Cups and boxes slide about on the bare plastic floor of our delivery robot's compartment. We want something on that floor that holds them and that staff can take out and wash.

From the body's axis, the floor is 245 mm wide, straight at the back at y = 90, and ends in front in an arc of radius 190. The back corners have a radius of 15, and the walls rise from the floor in a 3 mm round. Goods weigh up to 10 kg. The robot brakes at up to 2.5 m/s² and also has to stop on ramps of 7 degrees. Drinks get spilt, and the walls hold 62 mm of depth, which we would like to keep. Number: 2,000 a year.

Braking on a ramp asks for friction of at most 2.5 / 9.81 + tan 7° = 0.38 under the goods. Dry rubber gives more than that on card and plastic, so a flat sheet is enough. EPDM stands up to drinks and washing.

I make it 2 mm thick, which lies flat by its own weight and takes little from the depth that holds a spill. It is laid in loose, so staff can lift it out.

The outline keeps 3.5 mm from the walls all round. That clears the 3 mm round at their foot, where the edge would otherwise ride up. The mat comes to 238 wide, with back corners of radius 12 that follow those of the floor. A flat shape without holes is cut in one stroke with a steel-rule die.

The model, in FreeCAD:

```python
"""Mat."""

import math

import FreeCAD as App
import Part
from FreeCAD import Vector

LINER_W, LINER_BACK, LINER_R, MAT_T = 245, 90, 190, 2

w, back = LINER_W / 2 - 3.5, LINER_BACK - 3.5
front = -math.sqrt((LINER_R - 3.5) ** 2 - w ** 2)
r = 12  # back corners
m = r * (1 - math.sqrt(0.5))  # from the corner's sides to the middle of its arc

outline = Part.Wire([
    Part.Arc(Vector(-w, front, 0), Vector(0, 3.5 - LINER_R, 0), Vector(w, front, 0)).toShape(),
    Part.LineSegment(Vector(w, front, 0), Vector(w, back - r, 0)).toShape(),
    Part.Arc(Vector(w, back - r, 0), Vector(w - m, back - m, 0), Vector(w - r, back, 0)).toShape(),
    Part.LineSegment(Vector(w - r, back, 0), Vector(r - w, back, 0)).toShape(),
    Part.Arc(Vector(r - w, back, 0), Vector(m - w, back - m, 0), Vector(-w, back - r, 0)).toShape(),
    Part.LineSegment(Vector(-w, back - r, 0), Vector(-w, front, 0)).toShape(),
])
mat = Part.Face(outline).extrude(Vector(0, 0, MAT_T))

result = mat
Part.show(result)
```
